Three control modules need a shelf above the left rear caster of a mobile robot. Positions are in mm, left of the centreline and behind the axle.

- Support: three posts, tapped M5, at (296, 330), (202, 232) and (296, 176). Their tops are level.
- Safety controller, 220 g: centre (262, 315), screw holes 35 either side across the robot.
- Converter, 260 g: centre (262, 212), holes likewise.
- Brake relay, 90 g: centre (209, 318), holes 35 either side lengthwise.
- All feet are 3 mm thick with 4.5 mm holes.

Keep out of the lift's space, which is everything less than 220 from the centreline and less than 218 behind the axle, with its corners rounded by 12. The side cover is at 310, and battery plugs reach out to 162. The caster's lever swings up to 2 mm below the post tops, so nothing may hang underneath, and no one can reach a nut there. Modules are changed from above.

With no access from below, the shelf itself must hold the threads. A flat 6 mm plate of 6061 is thick enough to tap M4. An M4 × 8 screw through a 3 mm foot enters 5 mm, one and a quarter diameters, so no tip shows underneath. The modules weigh 0.57 kg together, so strength doesn't decide the thickness.

The plate is 110 × 196 mm and reaches from 194 to 304 mm off the centreline, which covers all three posts and all six module holes. One corner is notched by 26 × 51 mm to stay out of the lift's space.

The three post screws are M5 countersunk. Their heads lie flush, so a module or cable can pass over them. Three posts also can't rock on a flat plate. The outline is laser-cut, then the holes are tapped and countersunk in a jig and the edges tumbled, since cables run past them. There are no bends.

CAD program (OpenSCAD, mm):

```openscad
// Safety shelf. The origin is the middle of the plate's underside, 249 left of the centreline and 265 behind the axle; left is -x and behind is -y.

$fn = 96;

CLEAR_M5 = 5.5;  // ISO 273 clearance hole
SUNK_HEAD = 2.24;  // ISO 10642: head over thread
SIDES = [1, -1];  // right, left
DECK_GAP_REAR = 218;
STEEL = 8;
GIRDER_X = 212;
SHELF_X = 249;
SHELF_Y = -265;
SHELF_SIZE = [110, 196];
GEAR_SHELF_T = 6;
SHELF_POSTS = [[296, -330], [202, -232], [296, -176]];
SWITCHGEAR_X = 262;
SAFETY_Y = -315;
CONVERTER_Y = -212;
MODULE_SCREW_X = 35;
BRAKE_RELAY = [-209, -318];
eps = 0.01;

MODULE_SPOTS = concat(
    [for (y = [SAFETY_Y, CONVERTER_Y], side = SIDES) [side * MODULE_SCREW_X - SWITCHGEAR_X, y]],
    [for (end = SIDES) BRAKE_RELAY + [0, end * MODULE_SCREW_X]]
);

module rounded(size, radius) {
    offset(r = radius)
        square([size[0] - 2 * radius, size[1] - 2 * radius], center = true);
}

module block(size, z0, z1, radius = 1) {
    translate([0, 0, z0])
        linear_extrude(z1 - z0)
            rounded(size, radius);
}

module holes(d, z0, z1, at) {
    for (spot = at)
        translate([spot[0], spot[1], z0 - eps])
            cylinder(d = d, h = z1 - z0 + 2 * eps);
}

// Through holes for ISO 10642 M5 screws whose heads lie on top, at z.
module countersunk(z, at) {
    head_r = SUNK_HEAD * 5 / 2;
    hole_r = CLEAR_M5 / 2;
    holes(CLEAR_M5, 0, z, at);
    for (spot = at)
        translate([spot[0], spot[1], z - (head_r - hole_r)])
            cylinder(r1 = hole_r, r2 = head_r + eps, h = head_r - hole_r + eps);
}

difference() {
    block(SHELF_SIZE, 0, GEAR_SHELF_T, 6);
    translate([SHELF_X, -SHELF_Y, 0]) {
        block([2 * (GIRDER_X + STEEL), 2 * DECK_GAP_REAR], -eps, GEAR_SHELF_T + eps, 6);  // clear of the lift
        countersunk(GEAR_SHELF_T, [for (p = SHELF_POSTS) [-p[0], p[1]]]);
        holes(4, 0, GEAR_SHELF_T, MODULE_SPOTS);
    }
}
```
